A shoulder reducer's case must be fixed to a cast aluminium arm that it turns, with up to 900 Nm at an emergency stop. Heights are from the arm's seat, outward along the axis. The seat runs from 161 to 190 mm diameter, inside a recess of 190, and has twenty M6 threads on a 174 circle, the first at 9°. The reducer's flange, 159 mm across, has its outer face at 10.5 mm and sixteen M6 clearance holes on a 148 circle, the first at 11.25°; their screws come from the arm's side. Above the flange the case is ground to 136 mm, up to 30.5 mm high, and the arm's own bore centres the case. A fixed plate stands at 33.5 mm. 100 a year, in a dry hall.

I want the torque to reach the soft casting through many screws on a large circle. Twenty on 174 mm carry 900 / 0.087 / 20 = 517 N each by friction. The sixteen on 148 mm carry 760 N each, and their threads are in this ring, so I choose 7075.

It is turned from a ring of tube, which saves boring out a solid disc. A 186 × 16 mm flange lies on the seat. Above it a collar of 160 mm gives the blind threads 3 mm of metal on both sides. They are 15.5 mm deep. The collar ends at 31.5 mm, 2 mm short of the fixed plate.

The 136 mm bore centres the ring on the case. Since the arm already centres the case, the flange stays 2 mm clear of the recess all round. Four M5 threads between the screws jack it off its seat.

The model, in CadQuery:

```python
"""Flange ring. Joins the shoulder reducer's case to the upper arm. Z points outward along the axis, and the arm's seat lies at z = 114."""

import math
import cadquery as cq

PITCH = {3: 0.5, 4: 0.7, 5: 0.8, 6: 1, 8: 1.25, 10: 1.5, 12: 1.75}
TAP_DRILL = {3: 2.5, 4: 3.3, 5: 4.2, 6: 5, 8: 6.8, 10: 8.5, 12: 10.2}
CLEARANCE = {3: 3.4, 4: 4.5, 5: 5.5, 6: 6.6, 8: 9, 10: 11, 12: 13.5}
DRILL_POINT = 140
LEAD_IN = 0.5


def circle(count, diameter, start=0.0):
    """Points on a bolt circle."""
    turns = [math.radians(start + 360 * k / count) for k in range(count)]
    return [(diameter / 2 * math.cos(t), diameter / 2 * math.sin(t)) for t in turns]


BASE_INNER = 147.5
REGISTER = 3
SHOULDER_GEAR = dict(face=BASE_INNER + REGISTER, front=26, flange=(159, 16), pilot=136, screws=circle(16, 148, 11.25), m=6)
RING_SEAT, RING_FLANGE, RING_COLLAR, RING_THREAD = 114, (186, 16), (160, 145.5), 15.5
RING_SCREWS, RING_JACKS = circle(20, 174, 9), circle(4, 174, 36)


def turned(*profile):
    """A solid of revolution about Z from (diameter, z) corners."""
    return cq.Workplane("XZ").polyline([(d / 2, z) for d, z in profile]).close().revolve(360, (0, 0), (0, 1))


def point(diameter):
    return diameter / 2 / math.tan(math.radians(DRILL_POINT / 2))


def drill_depth(m, depth):
    """A blind thread is drilled three pitches deeper."""
    return depth + 3 * PITCH[m]


def tapped(m, depth):
    """The cutter for a blind thread that runs along +Z from z = 0."""
    core, floor = TAP_DRILL[m], drill_depth(m, depth)
    return turned((0, -0.2), (m, -0.2), (m, depth), (core, depth), (core, floor), (0, floor + point(core)))


RING_LAND, RING_TOP = SHOULDER_GEAR["face"] - SHOULDER_GEAR["front"], RING_SEAT + RING_FLANGE[1]


def ring_bore():
    """From the arm's side outward: room for the reducer's flange, and the seat on its case."""
    room, pilot = SHOULDER_GEAR["flange"][0] + 0.4, SHOULDER_GEAR["pilot"]
    return [(room + 2 * LEAD_IN, RING_SEAT), (room, RING_SEAT + LEAD_IN), (room, RING_LAND), (pilot + 2 * LEAD_IN, RING_LAND), (pilot, RING_LAND + LEAD_IN), (pilot, RING_COLLAR[1])]


(flange, thick), (collar, top) = RING_FLANGE, RING_COLLAR

tap = tapped(SHOULDER_GEAR["m"], RING_THREAD).val()
threads = (
    cq.Workplane("XY", origin=(0, 0, RING_LAND))
    .pushPoints(SHOULDER_GEAR["screws"])
    .eachpoint(lambda loc: tap.moved(loc), True)
)

result = (
    turned(*ring_bore(), (collar, top), (collar, RING_TOP), (flange, RING_TOP), (flange, RING_SEAT))
    .copyWorkplane(cq.Workplane("XY", origin=(0, 0, RING_TOP)))
    .pushPoints(RING_SCREWS)
    .hole(CLEARANCE[6], thick)
    .pushPoints(RING_JACKS)
    .hole(5, thick)
    .cut(threads)
)
```
